The arms of a cargo drone fold down by 90°, and their power leads run through the joint into a tube. This part protects the leads at the tube's cut end.

Distances run outward from the joint face, along the tube's axis.
- Tube: 50 mm outside, 45 mm bore, starting at 4 mm.
- A metal sleeve round it, bore 50.2 mm, starts at 0. Its end face takes the arm's thrust, and the part must take none.
- Two 4 mm pins enter from opposite sides at 20 mm and end 20.7 mm from the axis.
- Leads: four of 5 mm and two of 3 mm, in a braided cover. They slide 64 mm at each fold, over an edge of this part, and spread up to 12.5 mm either side of the axis.
- Leave the bore as open as possible.
- Wet and dust occur. 360 a year.

Leads that slide 64 mm over a cut tube end would wear through, so the guard gives them a smooth, rounded mouth. PA12 is slippery and doesn't cut the braid. Printing it avoids a mould for 360 a year. Printed PA12 comes out grainy, though, so the mouth, the bore and the far end's inner edge are rubbed smooth with fine abrasive paper before the guard is bonded in.

A thin barrel, 44.7 mm outside and 41 inside, is bonded in the tube's bore. Its head, 49.7 mm across, covers the tube's end and fits inside the sleeve. The mouth has a radius of 4 mm, nearly the head's whole width of 4.35. The far end, 30 mm in, is rounded by 1 mm, because the leads slide there too.

The head starts 0.4 mm behind the joint face, so thrust stays on the sleeve. Two 4.3 mm cross holes at 20 mm let the pins into the 1.85 mm wall. The pins end 0.2 mm short of the bore and can't touch the leads.

The model, in build123d:

```python
"""Lead guard. A nylon bell mouth in the tube's end, over which the sleeved leads slide as the arm folds."""

from build123d import *

LEAD_IN = 0.5
TUBE_D = 50
TUBE_WALL = 2.5
TUBE_START = 4
TUBE_PIN_X = 20
GUARD_L, GUARD_BORE, GUARD_SETBACK = 30, 41, 0.4
FRAME_PIN_D = 4
LOW = (Align.CENTER, Align.CENTER, Align.MIN)


def polygon(points, plane=Plane.XY):
    """A face through corners (u, v) or (u, v, radius)."""
    with BuildSketch() as sketch:
        Polygon(*[p[:2] for p in points], align=None)
        for u, v, radius in (p for p in points if len(p) > 2 and p[2]):
            fillet(sketch.vertices().sort_by_distance((u, v, 0))[0], radius)
    face = sketch.sketch.face()
    return plane * (face if face.normal_at().Z > 0 else -face)


def turned(profile, mode=Mode.ADD):
    """Revolves corners (r, z) about z."""
    revolve(polygon(profile, Plane.XZ), Axis.Z, mode=mode)


def drilled(at, along, d, depth, lead_in=0):
    with Locations(Plane(at, z_dir=along)):
        Cylinder(d / 2, depth, align=LOW, mode=Mode.SUBTRACT)
        if lead_in:
            Cone(d / 2 + lead_in, d / 2, lead_in, align=LOW, mode=Mode.SUBTRACT)


r, bore = TUBE_D / 2 - TUBE_WALL - 0.15, GUARD_BORE / 2
with BuildPart() as guard:
    turned([(bore, GUARD_SETBACK, 4), (TUBE_D / 2 - 0.15, GUARD_SETBACK), (TUBE_D / 2 - 0.15, TUBE_START), (r, TUBE_START), (r, GUARD_L - LEAD_IN), (r - LEAD_IN, GUARD_L), (bore, GUARD_L, 1)])
    drilled((0, TUBE_D, TUBE_PIN_X), (0, -1, 0), FRAME_PIN_D + 0.3, 2 * TUBE_D)

result = guard.part
```
